One carrier for the electronics of a wafer aligner, 300 a year. Coordinates in mm: x from the centreline, y from the front, z from the mounting face.

It stands on the base plate (top z 8; M4 threads at x 84, y 34 and 68) and bolts to the rear wall (inner face y 272; M4 screws from outside at x 80, z 55 and 115).

Boards face right, backs at x 76: three of 38 × 50, centred at y 92, 133 and 174, z 111; one of 68 × 104 at y 232, z 84. M3 holes are 4 from their edges. A valve mounts at x 70 by M3 screws at y 31 and 47, z 52.

A cable clamp hangs at z 144, M3 at x 33 and 62, y 117. Its moving cables must not touch a shutter passing above z 151.

A motor sweeps through below: y 79 to 186, up to z 82.

All boards share one plane, so I make the tray from a single upright 2 mm sheet at x 68 to 70, with three bends: a foot on the base, an ear on the rear wall and a roof for the clamp. It is held at both ends and needs no separate brackets.

The motor's sweep shapes the lower edge. The front leg ends at y 76, the middle stays above z 84, and behind y 195 the sheet drops to z 30 to back the large board. Above the leg a neck 34 mm wide remains.

The roof's underside is the clamp's seat at z 144. Its top is at 146, so it shields the cables and stays 5 mm below the shutter.

Boards stand on 8 mm standoffs pressed into sixteen 4.2 mm holes. Valve and ear get pressed-in nuts, because nobody can hold a loose nut there. DC01 is soft enough to flow into them; a harder sheet would not grip. Laser and press brake need no tooling of their own. Nickel plating keeps the steel from rusting.

The model, in CadQuery:

```python
"""Board tray. Here x counts from the left face of the upright sheet, which stands 68 right of the centreline; y and z are the brief's."""

import math
import cadquery as cq

LENGTH = 282
BASE_T = 8
WALL_T = 10
CUTTER_R = 3
SHEET_T, SHEET_R = 2, 2
BEND = SHEET_T + SHEET_R
TRAY_X, TRAY_TOP, TRAY_BACK = 68, 138, LENGTH - WALL_T - BEND
TRAY_LEG, TRAY_SKIRT = (26, 76), (195, 30)
TRAY_WAIST, TRAY_SHOULDER, FOOT_L, EAR_L = 84, (42, 78), 20, 16
EAR_Z = (45, 125)
DRIVER_Y = (92, 133, 174)
DRIVER_Z = 111
DRIVER_HOLES = [(a, b) for a in (-15, 15) for b in (-21, 21)]
CONTROLLER_AT = (232, 84)
CONTROLLER_HOLES = [(a, b) for a in (-30, 30) for b in (-48, 48)]
VALVE_AT = (39, 18)
LOOP_X = 47.5
FIXED_MOUTH = 113
CLAMP, CLAMP_PITCH = (36, 8, 6.5), 29
ROOF_Z, ROOF_Y, ROOF_L = 144, (76, FIXED_MOUTH + CLAMP[1]), TRAY_X - SHEET_R - LOOP_X + CLAMP[0] / 2
UP, DOWN, LEFT, RIGHT, REAR = (0, 0, 1), (0, 0, -1), (-1, 0, 0), (1, 0, 0), (0, 1, 0)
CLEARANCE = {3: 3.4, 4: 4.5}
CLINCH = {3: (4.2, 6.3, 1.5), 4: (5.4, 7.9, 2)}  # hole, body, height
STANDOFF_D = 4.2

FOOT_HOLES = [(16, y) for y in (TRAY_LEG[0] + 8, TRAY_LEG[1] - 8)]
EAR_HOLES = [(12, z) for z in (EAR_Z[0] + 10, EAR_Z[1] - 10)]
CLAMP_HOLES = [(LOOP_X - TRAY_X + s * CLAMP_PITCH / 2, FIXED_MOUTH + CLAMP[1] / 2) for s in (-1, 1)]
VALVE_HOLES = [(VALVE_AT[0] + s * 8, VALVE_AT[1] + 34) for s in (-1, 1)]
STANDOFFS = [(y + a, DRIVER_Z + b) for y in DRIVER_Y for a, b in DRIVER_HOLES]
STANDOFFS += [(CONTROLLER_AT[0] + a, CONTROLLER_AT[1] + b) for a, b in CONTROLLER_HOLES]


def drilling(plane, origin, points, d):
    """Drillings through one thickness of sheet."""
    return cq.Workplane(plane, origin=origin).pushPoints(points).circle(d / 2).extrude(SHEET_T)


def fold(at, outward, toward, width, leg, t=SHEET_T, r=SHEET_R):
    """A square bend with its leg. It starts on the sheet's inner face, at the middle of an edge."""
    plane = cq.Plane(at, outward, cq.Vector(*outward).cross(cq.Vector(*toward)))
    c = math.sqrt(0.5)
    return (
        cq.Workplane(plane)
        .moveTo(0, -t)
        .threePointArc(((r + t) * c, r - (r + t) * c), (r + t, r))
        .lineTo(r + t, r + leg)
        .lineTo(r, r + leg)
        .lineTo(r, r)
        .threePointArc((r * c, r - r * c), (0, 0))
        .close()
        .extrude(width / 2, both=True)
    )


TRAY_WEB = [(TRAY_LEG[0], BASE_T + BEND), (TRAY_LEG[1], BASE_T + BEND), (TRAY_LEG[1], TRAY_WAIST), (TRAY_SKIRT[0], TRAY_WAIST), TRAY_SKIRT, (TRAY_BACK, TRAY_SKIRT[1]),
            (TRAY_BACK, TRAY_TOP), (TRAY_SHOULDER[0], TRAY_TOP), TRAY_SHOULDER, (TRAY_LEG[0], TRAY_SHOULDER[1])]

# An upright sheet with round corners, but for those at its foot.
web = (
    cq.Workplane("YZ")
    .polyline(TRAY_WEB)
    .close()
    .extrude(SHEET_T)
    .edges("|X")
    .edges("not <Z")
    .fillet(CUTTER_R)
)

foot = fold((SHEET_T, sum(TRAY_LEG) / 2, BASE_T + BEND), DOWN, RIGHT, TRAY_LEG[1] - TRAY_LEG[0], FOOT_L)
ear = fold((SHEET_T, TRAY_BACK, sum(EAR_Z) / 2), REAR, RIGHT, EAR_Z[1] - EAR_Z[0], EAR_L)
neck = cq.Workplane("XY", origin=(0, ROOF_Y[0], TRAY_TOP)).box(
    SHEET_T, ROOF_Y[1] - ROOF_Y[0], ROOF_Z - SHEET_R - TRAY_TOP, centered=False
)
roof = fold((0, sum(ROOF_Y) / 2, ROOF_Z - SHEET_R), UP, LEFT, ROOF_Y[1] - ROOF_Y[0], ROOF_L)

result = (
    web.union(foot)
    .union(ear)
    .union(neck)
    .union(roof)
    .cut(drilling("XY", (0, 0, BASE_T), FOOT_HOLES, CLEARANCE[4]))
    .cut(drilling("XZ", (0, LENGTH - WALL_T, 0), EAR_HOLES, CLINCH[4][0]))
    .cut(drilling("XY", (0, 0, ROOF_Z), CLAMP_HOLES, CLEARANCE[3]))
    .cut(drilling("YZ", (0, 0, 0), VALVE_HOLES, CLINCH[3][0]))
    .cut(drilling("YZ", (0, 0, 0), STANDOFFS, STANDOFF_D))
)
```
